A robot's battery slides in low between the drive wheels, and three circuit boards must sit right above it. This part roofs the battery and carries the boards. In mm: x from the centreline, y forward of the drive axle, z above the ground.

- Floor plate: top at z 37, M4 threads at x ±93, y -85 and 20.
- Battery: x ±65, top at z 137. Its guide rails reach x ±78.
- Two motor drivers: undersides at z 150, holes at x ±7 and ±71, y -98 and -8.
- Controller: underside at z 150, holes at x -60, 0 and 60, y 23 and 73. All boards take M3 screws and need 8 of air beneath.
- A 20 shaft crosses at y 85, z 90.
- Stands begin at x ±102, and a bridge at y -107.
- The boards weigh under 1 kg together. 3,000 a year.

The boards want one flat roof, and the battery a clear tunnel under it. A hat section gives both: a roof, two walls and two feet turned outward, where a screwdriver reaches them beside the tunnel.

The roof is 2 mm thick with its top at z 142, which leaves 8 mm of air under the boards and 3 mm over the battery. The walls stand at x ±82, 3 mm outside the rails. The feet end at ±101, just inside the stands.

Galvanised sheet needs no further coating and is stiff enough for so light a load. The blank is laser-cut and bent feet first. Fourteen 4.2 mm holes in the roof take pressed-in M3 standoffs.

The front end overlaps the shaft, so walls and feet are cut away from y 65 forward, up to z 110: 10 mm clear of it behind and above. Each wall also has two windows of 56 x 64.

CAD program (build123d, mm):

```python
"""Battery bay. It roofs the battery and carries three boards. Drawn a quarter turn from its place in the robot: here x points forward from the robot's y -12, y points toward the robot's -x, and z is the height above the ground."""

from build123d import *

CLEAR = {3: 3.4, 4: 4.5, 5: 5.5, 6: 6.6, 8: 9}  # clearance holes, ISO 273 medium
FLOOR_Z, FLOOR_T = 33, 4
FLOOR_TOP = FLOOR_Z + FLOOR_T
REAR_CASTOR = (100, 28, 140, 20)
REAR_BRIDGE_Z = REAR_CASTOR[2]
PIVOT = (85, 90)
SHAFT_BORE = 20
BAY_T, BAY_Y, BAY_HALF_L, BAY_HALF_W, BAY_WALL_X = 2, -12, 93, 101, 82
BAY_TOP = REAR_BRIDGE_Z + BAY_T
BAY_SCREWS = [(s * 93, y) for s in (-1, 1) for y in (-85, 20)]
STANDOFF_D = 4.2
STANDOFF_H = 8
BOARD_EDGE = 5
DRIVER_BOARD, DRIVERS_AT = (74, 100), [(s * 39, -53, BAY_TOP + STANDOFF_H) for s in (-1, 1)]
CONTROL_BOARD, CONTROL_AT = (130, 60), (0, 48, BAY_TOP + STANDOFF_H)
BAY_SIDE = [(BAY_HALF_W, FLOOR_TOP + BAY_T / 2), (BAY_WALL_X, FLOOR_TOP + BAY_T / 2), (BAY_WALL_X, BAY_TOP - BAY_T / 2)]
BAY_FOLD = ([(-y, z) for y, z in BAY_SIDE] + BAY_SIDE[::-1], BAY_T, 2)


def across(points, half=300, rounds=()):
    """A (y, z) outline extruded to both sides along x; rounds: (corner, radius)."""
    with BuildPart() as prism:
        with BuildSketch(Plane.YZ) as side:
            Polygon(*points, align=None)
            for k, radius in rounds:
                fillet(side.vertices().sort_by_distance((*points[k], 0))[0], radius)
        extrude(amount=half, both=True)
    return prism.part


def facing(y, x=0.0, z=0.0):
    """An upright plane that looks toward -y."""
    return Plane((x, y, z), (1, 0, 0), (0, -1, 0))


def circles(*groups):
    """A sketch of round holes from (diameter, places) pairs."""
    with BuildSketch() as holes:
        for d, spots in groups:
            with Locations(*spots):
                Circle(d / 2)
    return holes.sketch


def folded(fold, half):
    """A strip of sheet bent along x, from its centre line."""
    line, t, r = [Vector(p) for p in fold[0]], fold[1], fold[2]
    ways = [(b - a).normalized() for a, b in zip(line, line[1:])]
    pairs = list(zip([ways[0], *ways], [*ways, ways[-1]]))
    mitres = [(a + b).rotate(Axis.Z, 90) * (t / 2 / (1 + a.dot(b))) for a, b in pairs]
    points = [p + m for p, m in zip(line, mitres)] + [p - m for p, m in zip(line, mitres)][::-1]
    rounds = []
    for k, (a, b) in list(enumerate(pairs))[1:-1]:
        left = a.cross(b).Z > 0
        rounds += [(k, r if left else r + t), (len(points) - 1 - k, r + t if left else r)]
    return across([(p.X, p.Y) for p in points], half, rounds)


def board_holes(size, at=(0, 0)):
    """One at each corner; a wide board has two more in the middle."""
    return [(at[0] + sx * (size[0] / 2 - BOARD_EDGE), at[1] + sy * (size[1] / 2 - BOARD_EDGE)) for sx in ((-1, 0, 1) if size[0] > size[1] else (-1, 1)) for sy in (-1, 1)]


BAY_STANDOFFS = [*board_holes(DRIVER_BOARD, DRIVERS_AT[0]), *board_holes(DRIVER_BOARD, DRIVERS_AT[1]), *board_holes(CONTROL_BOARD, CONTROL_AT)]

with BuildPart() as bay:
    add(folded(BAY_FOLD, BAY_HALF_L))
    with BuildSketch():
        add(circles(*((d, [(y - BAY_Y, -x) for x, y in spots]) for d, spots in ((CLEAR[4], BAY_SCREWS), (STANDOFF_D, BAY_STANDOFFS)))))
    extrude(amount=BAY_TOP, mode=Mode.SUBTRACT)
    with BuildSketch(facing(110)):
        with Locations((-12, (FLOOR_TOP + BAY_TOP) / 2)):
            with GridLocations(72, 0, 2, 1):
                RectangleRounded(56, 64, 10)
        with Locations((PIVOT[0] - BAY_Y - SHAFT_BORE, PIVOT[1] + SHAFT_BORE)):  # the pivot shaft passes here
            RectangleRounded(60, 120, 6, align=(Align.MIN, Align.MAX))
    extrude(amount=220, mode=Mode.SUBTRACT)

result = bay.part
```
